This lid shuts a small rigid box of three spring contacts, so that plastic moulded round it at up to 30 MPa stays out. Measured from the connector's face and its nose's middle, the box is 20.8 mm wide and runs from 3 to 21.4 back and up to 5.3; pockets 3.9 mm wide (4.8 for the first 1.5) lie at the centre and 7 to either side, from 5 to 19 back, and notches 3.7 mm wide, widening to 4.9 in their rear half, continue through the rear wall down to open contact necks, 2.5 wide and 2.7 deep inside with bottom corners rounded at 1.2, at 1.4 up (sides) and 2.6 down (centre). The contacts' bodies end at 19 with tops at 4.2 and 0.2 up, each may be pushed back with 17 N, the side pins need room up to 4.5 to 17 back, and the lid must stay below 6.9 up; 200,000 a year.

A lid under melt pressure has to be stiff, so it is injection moulded in glass-filled PBT. It presses in, without screws.

The plate is 0.9 mm thick, which puts its top at 6.2 mm, with long edges rounded at 0.8 mm. Lands go 1.0 mm into the pockets and prop their walls against the melt. They are 0.04 mm wider than their seats, which gives the press fit. Grooves 0.2 mm deep in the outer lands clear the pins.

At the rear, tongues fill the notches and the insides of the necks. They stand 0.1 mm behind the contacts' bodies and take the push of a pin. Their wider rear halves seat on the notches' steps, so the melt presses them shut. The outer lands end 0.1 mm above their contacts and keep them in their beds; the centre contact lies lower, so a pad there reaches 4 mm further down.

The model, in FreeCAD:

```python
"""C13 cover."""

import FreeCAD as App
import Part
from FreeCAD import Vector
from math import radians, tan

DRAFT = 1  # the rear end face, which leans in above and below z = 0
FINE_DRAFT = 0.6  # rigid mouldings and the C13 nose
C13_POLES = {"line": (7, 2), "neutral": (-7, 2), "earth": (0, -2)}
WAY_W, WAY_H, WAY_DEPTH = 2.4, 5, 17  # free behind each slot for a 2 x 4 pin of an IEC 60320 C14 inlet
STRIP, BEND_R = 0.6, 1.2
CHANNEL_W, CHANNEL_H, CHANNEL_L = 3.7, 6.1, 4.5
NECK_H = 3.3
CONTACT_X, CONTACT_DROP = 14.5, 3.9  # channel behind the face and below the pin's axis; the lips lie over 5 deep
HOUSING_X, HOUSING_W, HOUSING_BEVEL = 3, 20.8, 4.6
HOUSING_TOP, HOUSING_BOTTOM = 5.3, -6.8
FRONT_WALL = 2
REAR_WALL = 2.4
POCKET_W, POCKET_FLOOR = 3.9, 1.7  # its floor above the contact's underside
LIP_ROOM_W, LIP_ROOM_L = 4.8, 1.5
POCKET_X, POCKET_END = HOUSING_X + FRONT_WALL, CONTACT_X + CHANNEL_L
HOUSING_END = POCKET_END + REAR_WALL
REBATE = 0.6  # on each side of a tongue, in the rear half of the wall: the melt presses it shut
COVER_T, COVER_R, PAD_L = 0.9, 0.8, 1.5
PLAY = 0.1  # over and behind each contact's channel
CRUSH = 0.04  # the cover's lands and tongues are so much wider than their seats


def both_sides(side):
    """An outline from the corners of its +y side, bottom first."""
    return [*side, *[(-y, z) for y, z in reversed(side)]]


def prism(points, direction):
    """The closed outline through points, extruded along direction."""
    return Part.Face(Part.makePolygon([*points, points[0]])).extrude(direction)


def extrude_x(outline, start, end):
    """A (y, z) outline extruded from x = start to x = end."""
    return prism([Vector(start, y, z) for y, z in outline], Vector(end - start, 0, 0))


def extrude_y(outline):
    """An (x, z) outline extruded 20 to each side of y = 0."""
    return prism([Vector(x, -20, z) for x, z in outline], Vector(0, 40, 0))


def edges_along_x(shape, z):
    """The edges parallel to x at height z."""
    return [
        edge
        for edge in shape.Edges
        if all(abs(v.Z - z) < 1e-5 for v in edge.Vertexes)
        and abs(edge.Vertexes[0].Y - edge.Vertexes[-1].Y) < 1e-5
    ]


def above(z):
    """A block over everything higher than z."""
    return Part.makeBox(100, 100, 20, Vector(-50, -50, z))


def end_draft(x):
    """The wedge that drafts the rear end face at x."""
    lean = 15 * tan(radians(DRAFT))
    return extrude_y([(x, 0), (x - lean, 15), (x + 5, 15), (x + 5, -15), (x - lean, -15)])


def housing_walls(top=HOUSING_TOP):
    """The housing's outside up to top, drafted from z = 0 and bevelled like the nose."""
    half, lean = HOUSING_W / 2, tan(radians(FINE_DRAFT))
    side = [(half + HOUSING_BOTTOM * lean, HOUSING_BOTTOM), (half, 0), (half - top * lean, top)]
    walls = extrude_x(both_sides(side), HOUSING_X, HOUSING_END)
    walls = walls.makeChamfer(HOUSING_BEVEL, edges_along_x(walls, HOUSING_BOTTOM))
    return walls.cut(end_draft(HOUSING_END))


def posts(start, end, width, height):
    """A drafted block over each contact, from a height above its underside to the housing's top."""
    blocks = []
    for y, z in C13_POLES.values():
        floor = z - CONTACT_DROP + height
        spread = (HOUSING_TOP - floor) * tan(radians(FINE_DRAFT))
        low, high = y - width / 2, y + width / 2
        lengthwise = extrude_x(
            [(low, floor), (high, floor), (high + spread, HOUSING_TOP), (low - spread, HOUSING_TOP)],
            start - 1,
            end + 1,
        )
        crosswise = extrude_y(
            [(start, floor), (end, floor), (end + spread, HOUSING_TOP), (start - spread, HOUSING_TOP)]
        )
        blocks.extend(lengthwise.common(crosswise).Solids)
    return Part.makeCompound(blocks)


def troughs(start):
    """The room inside each contact's neck, from start out through the rear wall."""
    beds = []
    width = CHANNEL_W - 2 * STRIP
    for y, z in C13_POLES.values():
        floor = z - CONTACT_DROP + STRIP
        bed = Part.makeBox(HOUSING_END + 1 - start, width, NECK_H - STRIP, Vector(start, y - width / 2, floor))
        beds.extend(bed.makeFillet(BEND_R, edges_along_x(bed, floor)).Solids)
    return Part.makeCompound(beds)


def notches(start):
    """The rebated gap in the rear wall over each neck."""
    return posts(start, HOUSING_END + 1, CHANNEL_W + CRUSH, NECK_H).fuse(
        posts(HOUSING_END - REAR_WALL / 2, HOUSING_END + 1, CHANNEL_W + 2 * REBATE, NECK_H)
    )


def pockets():
    """The room for the contacts, wider at their lips."""
    return (
        posts(POCKET_X, POCKET_END, POCKET_W + CRUSH, POCKET_FLOOR)
        .fuse(posts(POCKET_X, POCKET_X + LIP_ROOM_L, LIP_ROOM_W, POCKET_FLOOR))
        .fuse(notches(POCKET_END - 1))
    )


def pin_ways(start, end):
    """The room for the inlet's pins: shallow grooves in the cover's lands."""
    return Part.makeCompound(
        [
            Part.makeBox(end - start, WAY_W, WAY_H, Vector(start, y - WAY_W / 2, z - WAY_H / 2))
            for y, z in C13_POLES.values()
        ]
    )


def cover_plate():
    top = HOUSING_TOP + COVER_T
    walls = housing_walls(top)
    return walls.makeFillet(COVER_R, edges_along_x(walls, top)).common(above(HOUSING_TOP))


def make_c13_cover():
    land_z = C13_POLES["line"][1] - CONTACT_DROP + CHANNEL_H + PLAY
    return (
        pockets()  # lands that shut the pockets and prop their walls
        .common(above(land_z))
        # tongues that fill necks and notches, and keep the melt out
        .fuse(troughs(POCKET_END + PLAY))
        .fuse(notches(POCKET_END + PLAY))
        # pads that keep the contacts down
        .fuse(posts(POCKET_END - PAD_L, POCKET_END + PLAY, CHANNEL_W - 2 * PLAY, CHANNEL_H + PLAY))
        .common(housing_walls())
        .cut(pin_ways(HOUSING_X, WAY_DEPTH))
        .fuse(cover_plate())
        .removeSplitter()
    )


result = make_c13_cover()
Part.show(result)
```
